The base joins a tilting table to a machine table with 18 mm T-slots 100 mm apart. Measure x from the tilt axis and y along it from the housing's outer face. The middle T-slot, at x −13.5, takes 18 h7 guide blocks; M12 bolts use its neighbours.

- Housing, x −135 to 108, y 0 to 150: M10 screws from below at x −115, −35, 62 and y 22, 132; 10 mm dowels at (−90, 22), (88, 132).
- Far support, x ±90, y 442 to 486: M10 threads at x ±68, y 452 and 476; 10 mm dowels at (±80, 464).
- The cradle hangs over x −121 to 104, y 174 to 425, and its motor over x −197 to −97, y 372 to 600.

The unit weighs up to 200 kg and lifts on three M10 eyes, one of them on the housing. Cutting adds 9,000 N downwards, in coolant. Stay under 25 mm thick. 300 a year.

Everything sits on one flat face, so this is an S355 plate, laser cut, drilled, milled and ground on both sides to 19 mm. That thickness sinks the M10 heads 11 mm from below and leaves 8 mm under them.

An 18 mm slot, 5 mm deep, runs the full length underneath for the guide blocks, with two M6 threads to hold them. Four open 14 mm slots reach in from the long edges to the M12 bolts; being open, they also fit T-slots a little further apart.

One lifting eye goes near the far end. The cradle covers the middle, so the other stands on an ear at x −168, where a hook can reach it. Even with all 2,000 N on that eye, 25 mm from the plate's edge, the 40 × 19 ear sees 50 Nm / 2,400 mm³ = 21 MPa. Four M8 threads take jacking screws. They stand at x −96 and x 104, where the screws press on solid table 4.5 mm clear of the slots: at x −110 two of them would stand wholly over the T-slot at x −113.5, and at x 95 the other two about half over the one at x 86.5.

The model, in build123d:

```python
"""Base."""

from build123d import *

G18, G14 = 9.73, 13.16  # ISO 228 G1/8 and G1/4
PITCH = {5: 0.8, 6: 1, 8: 1.25, 10: 1.5, G18: 0.907, G14: 1.337}
CORE = {5: 4.2, 6: 5, 8: 6.8, 10: 8.5, G18: 8.8, G14: 11.8}
TAP_DEPTH = {5: 10, 6: 14, 8: 19, 10: 21, G18: 9, G14: 13}
CLEAR, SINK = {5: 5.5, 6: 6.6, 8: 9, 10: 11}, {5: (10, 5.5), 6: (11, 6.5), 10: (18, 11)}
BASE_X, BASE_Y, BASE_T, BASE_R = (-143, 116), (-13, 523), 19, 2
GUIDE_X, GUIDE_W, GUIDE_DEPTH = sum(BASE_X) / 2, 18, 5  # for guide blocks 18 h7
GUIDE_SIDES, GUIDE_HOLES = (GUIDE_X - GUIDE_W / 2, GUIDE_X + GUIDE_W / 2), [(GUIDE_X, y) for y in (10, 500)]
BASE_JACKS = [(x, y) for x in (-96, 104) for y in (165, 505)]  # M8, for jacking screws, which press on the table beside its T-slots
EAR_X, EAR_Y = -188, (195, 235)  # carries the third eye bolt clear of the cradle
HOLD_DOWNS, HOLD_SLOT = [(x, y) for x in BASE_X for y in (265, 400)], (73, 14)  # M12 bolts in the T-slots 100 each side of the guide
HOUSING_SCREWS = [(x, y) for x in (-115, -35, 62) for y in (22, 132)]
HOUSING_DOWELS = [(-90, 22), (88, 132)]
DOWEL_D = 10
SUPPORT_Y = 442
SUPPORT_T = 44
SUPPORT_SCREWS = [(x, SUPPORT_Y + SUPPORT_T / 2 + y) for x in (-68, 68) for y in (-12, 12)]
SUPPORT_DOWELS = [(x, SUPPORT_Y + SUPPORT_T / 2) for x in (-80, 80)]  # reamed through support and base once aligned; here in each piece
BASE_EYES = [(-70, 508), (EAR_X + 20, sum(EAR_Y) / 2)]
UP, DOWN = [(Align.CENTER, Align.CENTER, end) for end in (Align.MIN, Align.MAX)]


def panel(us, vs, radius=0, rim=0, holes=(), hole_d=CLEAR[6]):
    """A rectangle between two pairs of limits; with a rim, a frame."""
    w, h = us[1] - us[0], vs[1] - vs[0]
    with BuildSketch() as flat:
        with Locations((sum(us) / 2, sum(vs) / 2)):
            RectangleRounded(w, h, radius) if radius else Rectangle(w, h)
            if rim:
                RectangleRounded(w - 2 * rim, h - 2 * rim, 5, mode=Mode.SUBTRACT)
        if holes:
            with Locations(*holes):
                Circle(hole_d / 2, mode=Mode.SUBTRACT)
    return flat.face()


def at(points, z=0, frame=Pos()):
    return [frame * Pos(x, y, z) for x, y in points]


def under(points, z):
    return [place * Rot(X=180) for place in at(points, z)]


def drill(places, d, depth):
    with Locations(*places):
        Cylinder(d / 2, depth, align=DOWN, mode=Mode.SUBTRACT)


def core_depth(d, depth):
    return depth + 3 * PITCH[d]


def tap(places, d, depth=None):
    drill(places, d, depth or TAP_DEPTH[d])
    drill(places, CORE[d], core_depth(d, depth or TAP_DEPTH[d]))


def counterbore(places, d, through, depth=None):
    drill(places, CLEAR[d], through)
    drill(places, SINK[d][0], depth or SINK[d][1])


with BuildPart() as base:
    with BuildSketch() as outline:
        add([panel(BASE_X, BASE_Y, BASE_R), panel((EAR_X, 0), EAR_Y, 12)])
        with Locations(*HOLD_DOWNS):
            SlotOverall(*HOLD_SLOT, mode=Mode.SUBTRACT)
        fillet([v for v in outline.vertices() if any((Vector(v) - Vector(mouth)).length < HOLD_SLOT[1] for mouth in HOLD_DOWNS)], BASE_R)
    extrude(amount=BASE_T)
    extrude(panel(GUIDE_SIDES, BASE_Y), GUIDE_DEPTH, mode=Mode.SUBTRACT)
    counterbore(under(HOUSING_SCREWS, 0), 10, BASE_T)
    drill(at(HOUSING_DOWELS + SUPPORT_DOWELS, BASE_T), DOWEL_D, BASE_T)
    tap(at(BASE_JACKS, BASE_T), 8)
    tap(at(GUIDE_HOLES, BASE_T), 6, BASE_T)
    tap(at(BASE_EYES + SUPPORT_SCREWS, BASE_T), 10)

result = base.part
```
